We need a block that joins a stepper motor to a roller pump through a 2 mm front cover, and keeps their shafts in line. Datum: shaft axis and the cover's inside face.

In front, the pump's 38.1 mm spigot stands 3 mm through the cover. Two M4 screws come from the pump at (±19, −29) and need threads; two more run from the rear into the pump at (±14, 33). Behind is a NEMA 23 motor: 56.4 square, pilot 38.1 × 1.6, plain 5.1 mm holes on a 47.14 square, through which four M4 screws come from behind and need threads. Its face must lie 32 mm from the cover.

Between them turn a 20 mm coupling and a 36 mm slotted disc, the disc 13.5 mm behind the cover. A fork sensor, 6 × 11 mm, reads it from the right; its two M3 screws are 24 apart.

The motor weighs 0.7 kg and holds 1.2 N m. Volume: 150 a year.

Alignment decides this part. Spigot and pilot are both 38.1 mm, so one 38.2 mm bore right through the block centres pump and motor, and no second clamping can put them out of line. Each has 0.05 mm of play each way, so the shafts can still lie up to 0.1 mm apart; the coupling's tongue has 0.1 mm on each side in its slot, which just takes that. The bore also houses the coupling and leaves 1.1 mm round the disc.

At 150 a year I mill it from 6061-T6; a casting would still need all of these faces and holes. The block is 70 × 86 × 32 mm and sits 5 mm above the shaft's centre. The two rear screws lie at a height of 33, where their 7 mm heads clear the motor's edge by 1.3 mm.

Threads for the pump are 11 mm deep from the front, those for the motor 9 mm from the rear. They lie close together in plan, but their drilled ends stay about 8 mm apart. A 14 mm cross bore admits the sensor's fork, whose diagonal is 12.5.

CAD program (build123d, mm):

```python
"""Motor mount. z runs along the shaft toward the pump, and y is up. z = 0 is the cover's outside face; its inside face, the brief's datum, is z = -2."""

import math
from build123d import *

THREADS = {3: (0.5, 2.5, 3.4, 2.5), 4: (0.7, 3.3, 4.5, 3), 5: (0.8, 4.2, 5.5, 4), 6: (1, 5, 6.6, 5), 8: (1.25, 6.8, 9, 6), 12: (1.75, 10.2, 13.5, 10)}
LEAD_IN = 0.5
SHEET = 2
HEAD_SCREWS, BACK_SCREWS = [(-19, -29), (19, -29)], [(-14, 33), (14, 33)]
MOTOR_HOLES = 47.14
MOTOR_PILOT = 38.1
MOUNT = (70, 86, 32)
MOUNT_Y = 5
MOTOR_Z = -SHEET - MOUNT[2]
DISC_Z = -16
BARRIER_SCREWS = 24
RIGHT = (1, 0, 0)
AFT = (0, 1, 0)  # up, in this program


def sin(angle):
    return math.sin(math.radians(angle))


def tan(angle):
    return math.tan(math.radians(angle))


def facing(point, way, across=None):
    """A place whose z points along way."""
    return Location(Plane(point, x_dir=across, z_dir=way))


def bent_line(corners, closed=False):
    """Straights and arcs through corners (x, y) or (x, y, radius)."""
    points, edges, ends = [Vector(c[0], c[1]) for c in corners], [], []
    for k, (corner, p) in enumerate(zip(corners, points)):
        if len(corner) < 3 or not corner[2] or not closed and k in (0, len(points) - 1):
            ends.append((p, None, p))
            continue
        a, b = (points[k - 1] - p).normalized(), (points[(k + 1) % len(points)] - p).normalized()
        half = a.get_angle(b) / 2
        ends.append((p + a * (corner[2] / tan(half)), p + (a + b).normalized() * (corner[2] / sin(half) - corner[2]), p + b * (corner[2] / tan(half))))
    for k, (start, middle, end) in enumerate(ends):
        if middle is not None:
            edges.append(Edge.make_three_point_arc(start, middle, end))
        following = ends[(k + 1) % len(ends)][0]
        if (closed or k + 1 < len(ends)) and (following - end).length > 1e-6:
            edges.append(Edge.make_line(end, following))
    return Wire(edges)


def rounded(*corners):
    """A polygon whose corners (x, y, radius) are rounded."""
    area = sum(a[0] * b[1] - b[0] * a[1] for a, b in zip(corners, corners[1:] + corners[:1]))
    return Face(bent_line(corners if area > 0 else corners[::-1], closed=True))


def revolved(profile):
    """A round solid about z from corners (r, z) or (r, z, radius)."""
    return Solid.revolve(Plane.XZ * rounded(*profile), 360, Axis.Z)


class Bore(BasePartObject):
    """A hole in steps (diameter, depth), with a lead-in; clear: how far it also cuts above its mouth."""

    def __init__(self, *steps, lead=0, clear=0):
        mouth = steps[0][0] / 2 + lead
        profile, top = [(0, clear), (mouth, clear)] + [(mouth, 0)] * bool(clear and lead), -lead if lead else None
        for d, depth in steps:
            profile += [(d / 2, top)] * (top is not None) + [(d / 2, -depth)]
            top = -depth
        super().__init__(revolved(profile + [(0, top)]), mode=Mode.SUBTRACT)


class Tapped(Bore):
    """A blind metric thread, drilled three pitches deeper."""

    def __init__(self, d, depth):
        super().__init__((d, depth), (THREADS[d][1], depth + 3 * THREADS[d][0]))


def clearance(d):
    return THREADS[d][2]


FLIP = Rot(180, 0, 0)

with BuildPart() as mount:
    with BuildSketch(Plane.XY.offset(MOTOR_Z)):
        with Locations((0, MOUNT_Y)):
            RectangleRounded(*MOUNT[:2], 6)
    extrude(amount=MOUNT[2])
    with Locations((0, 0, -SHEET)):
        Bore((MOTOR_PILOT + 0.1, MOUNT[2]), lead=LEAD_IN)
        with Locations(*HEAD_SCREWS):
            Tapped(4, 11)
        with Locations(*BACK_SCREWS):
            Bore((clearance(4), MOUNT[2]))
    with Locations(Pos(0, 0, MOTOR_Z) * FLIP):
        Bore((MOTOR_PILOT + 0.1, 1), lead=LEAD_IN)
        with GridLocations(MOTOR_HOLES, MOTOR_HOLES, 2, 2):
            Tapped(4, 9)
    with Locations(facing((MOUNT[0] / 2, 0, DISC_Z + 0.5), RIGHT, AFT)):  # for the light barrier
        Bore((14, MOUNT[0] / 2))
        with GridLocations(BARRIER_SCREWS, 0, 2, 1):
            Tapped(3, 7)

result = mount.part
```
